Some machines drive from a point far ahead of the motor. This piece joins the motor's shaft end to an extension rod of the same size, and must come off again with hand tools. Datum: the motor's mounting face, z forward, angles from the key.

- Shaft end: 19 k6, z 0 to 40; key 6 x 6 x 32 at z 4 to 36, standing 2.5 proud
- The shaft has a 5 mm conical dimple at z 22, 180°
- Rod: 19.03 across, butts on the shaft at z 40; a 6 mm cross hole at z 57.5, square to the key
- Torque 12 Nm, both ways, without play
- Stay 5 mm clear of the mounting face; everything turns in a 40 mm bore
- 2000 a year

The sleeve is C45, turned and reamed to 19 in one set-up, so shaft and rod share an axis. It runs from z 7 to 72, which gives 33 mm on the shaft and 32 on the rod. The 0.03 larger rod is a press fit and stays in.

The keyway is broached, so it runs right through, 6 wide to a tight limit against play. At 12 Nm the key carries 12 / 0.0095 = 1260 N on 26 x 2.5 mm, only 19 MPa.

An outside of 32 leaves a 6.5 wall, 3.7 over the keyway. That is enough for two M6 set screws below the surface, 15 mm from the rear end. One enters the dimple and holds the sleeve lengthwise; the other, at 270°, presses from the side. The 6 mm cross hole for a pin lies square to the keyway, where the wall is whole. In sleeve and rod it is first drilled 5.7, then reamed to 6 through both once the rod is pressed in, so that the pin finds one straight hole.

The part in CadQuery (millimetres):

```python
"""Sleeve. z = 0 is its rear end, 7 mm ahead of the motor's mounting face; z runs forward, and the keyway is toward +x."""

import math
import cadquery as cq

LEAD_IN = 0.5
SHAFT_END_D = 19
KEY_W = 6
HUB_KEYWAY = 2.8
SLEEVE_D, SLEEVE_L, SLEEVE_Z, SLEEVE_BEVEL = 32, 65, 7, 1.5
SLEEVE_PIN_D, SLEEVE_PIN_Z = 6, 57.5
SET_SCREW_Z, CONE_SCREW_ANGLE, SET_SCREW_ANGLE = 22, 180, 270  # degrees from the key


def polar(radius, degrees):
    return radius * math.cos(math.radians(degrees)), radius * math.sin(math.radians(degrees))


def across(z, degrees):
    """A plane whose normal crosses the axis at z."""
    return cq.Plane(origin=(0, 0, z), xDir=(0, 0, 1), normal=(*polar(1, degrees), 0))


SLEEVE_PIN, SLEEVE_SCREW = SLEEVE_PIN_Z - SLEEVE_Z, SET_SCREW_Z - SLEEVE_Z

sleeve = (
    cq.Workplane("XY")
    .circle(SLEEVE_D / 2)
    .circle(SHAFT_END_D / 2)
    .extrude(SLEEVE_L)
    .faces("<Z or >Z")
    .edges(cq.selectors.RadiusNthSelector(0))
    .chamfer(LEAD_IN)
    .faces("<Z")
    .edges(cq.selectors.RadiusNthSelector(-1))
    .chamfer(1)
    .faces(">Z")
    .edges(cq.selectors.RadiusNthSelector(-1))
    .chamfer(SLEEVE_BEVEL)
)

keyway = cq.Workplane("XY").box(
    SHAFT_END_D / 2 + HUB_KEYWAY, KEY_W, SLEEVE_L, centered=(False, True, False)
)
pin_hole = cq.Workplane(across(SLEEVE_PIN, 90)).circle(SLEEVE_PIN_D / 2).extrude(SLEEVE_D, both=True)
sleeve = sleeve.cut(keyway).cut(pin_hole)

for angle in (CONE_SCREW_ANGLE, SET_SCREW_ANGLE):
    screw_hole = cq.Workplane(across(SLEEVE_SCREW, angle)).circle(6 / 2).extrude(SLEEVE_D)  # M6 for the set screws
    sleeve = sleeve.cut(screw_hole)

result = sleeve
```
